A pool-cleaning robot rests on two driven rollers, and this sleeve is the working surface of one. It scrubs concrete and vinyl, and it also pulls the robot along. Sizes are from the roller's axis and the sleeve's middle, in mm.

- Fits a rigid tube, 42 outside diameter and 329 long, and must not creep round it.
- The tube has two screw holes in line, at ±141.5 along the axis. The screw heads are 5.5 across.
- The axis runs 45 above the floor.
- Round the tube, a radius of 46 is free.
- Covers at least 300 of the tube's length.
- On dry ground, with the robot full of water, one roller carries 110 N. Under water each pulls with about 7 N, in both directions.
- Must follow an uneven floor and not mark vinyl.
- Chlorinated water up to 30 °C, and sun.
- 60,000 a year.

EPDM stands chlorine and sun, and it is soft enough for vinyl. The sleeve is 317 mm long with a 41 mm bore, so the 42 mm tube stretches it and it grips. Two 6.4 mm holes let the screw heads sit on the tube itself, which keeps the sleeve from creeping.

Fourteen lengthwise fins reach out to 45 mm radius, the axle's height. They taper from 2.6 to 1.3 mm, so they bend most at the tip. Eleven slits, 19 mm deep, part each fin into twelve teeth that follow the floor separately. Thin gussets, two to a tooth and one to the short teeth at the ends, brace both faces, since the robot runs both ways. The screws stand in a gap between fins.

The fins point all round, so two mould halves would trap them. The sleeve is pressed between four jaws round a mandrel, and the thin fins peel out as the jaws open. Short lead-ins in both ends of the bore help it on to the tube.

CAD program (CadQuery, mm):

```python
"""Brush. As moulded, 1 mm under the tube that it is stretched on."""

import math
import cadquery as cq

BRUSH_D = 90
BRUSH_ROOT = 48
BRUSH_LENGTH = 317
FINS, FIN_ROOT, FIN_TIP, SLITS, SLIT_PITCH, SLIT_WIDTH = 14, 2.6, 1.3, 11, 28.3, 1
GUSSET_HIGH, GUSSET_LOW, GUSSET_THICKNESS, DIMPLE_D, DIMPLE_DEPTH = 38, 29, 1.4, 4.5, 0.5
TUBE_D = 42
BRUSH_SCREW = 5 * SLIT_PITCH


def slope(degrees):
    return math.tan(math.radians(degrees))


def polar(radius, degrees):
    return radius * math.cos(math.radians(degrees)), radius * math.sin(math.radians(degrees))


SCREW_GAP = 180 - 360 / FINS  # the gap between fins in which the brush's screws stand


def radial(angle, radius):
    """A workplane at a radius of the roller, whose X runs along the roller's axis and whose Z points outward."""
    return cq.Workplane(cq.Plane((*polar(radius, angle), 0), (0, 0, 1), (*polar(1, angle), 0)))


half, root, tip = BRUSH_LENGTH / 2, BRUSH_ROOT / 2, BRUSH_D / 2
slits = [(k - SLITS // 2) * SLIT_PITCH for k in range(SLITS)]

fin = (
    cq.Workplane("XY", origin=(0, 0, -half))
    .polyline([(root - 1, -FIN_ROOT / 2), (tip, -FIN_TIP / 2), (tip, FIN_TIP / 2), (root - 1, FIN_ROOT / 2)])
    .close()
    .extrude(BRUSH_LENGTH)
    .cut(cq.Workplane("XY").pushPoints([(tip, 0, z) for z in slits]).box(2 * (tip - root - 2), 5, SLIT_WIDTH))
)
fins = cq.Workplane("XY").polarArray(0, -90, 360, FINS).eachpoint(lambda loc: fin.val().moved(loc))

gusset = (
    cq.Workplane("XY", origin=(0, 0, -GUSSET_THICKNESS / 2))
    .polyline([polar(GUSSET_LOW if k % 2 else GUSSET_HIGH, k * 180 / FINS - 90) for k in range(2 * FINS)])
    .close()
    .extrude(GUSSET_THICKNESS)
)
gussets = (
    cq.Workplane("XY")
    .pushPoints([(0, 0, z + way * SLIT_PITCH / 4) for z in slits for way in (-1, 1)])
    .eachpoint(lambda loc: gusset.val().moved(loc))
)

# the bore, with lead-ins for the tube
bore_r, mouth_r = TUBE_D / 2 - 0.5, (TUBE_D + 1) / 2
lead_in = (mouth_r - bore_r) / slope(20)
bore = (
    cq.Workplane("XZ")
    .polyline([
        (0, -half),
        (mouth_r, -half),
        (bore_r, -half + lead_in),
        (bore_r, half - lead_in),
        (mouth_r, half),
        (0, half),
    ])
    .close()
    .revolve(360, (0, 0, 0), (0, 1, 0))
)

part = cq.Workplane("XY").cylinder(BRUSH_LENGTH, root)
rows = slits[1:-1], [z + SLIT_PITCH / 2 for z in slits[:-1]]
for k in range(FINS):
    part = part.cut(
        radial(SCREW_GAP + k * 360 / FINS, root - DIMPLE_DEPTH)
        .pushPoints([(z, 0) for z in rows[k % 2]])
        .circle(DIMPLE_D / 2)
        .extrude(DIMPLE_DEPTH + 1)
    )
part = part.union(fins).union(gussets).cut(bore)
part = part.cut(
    radial(SCREW_GAP, 15)
    .pushPoints([(-BRUSH_SCREW, 0), (BRUSH_SCREW, 0)])
    .circle(6.4 / 2)
    .extrude(root + 1 - 15)
)

result = part
```
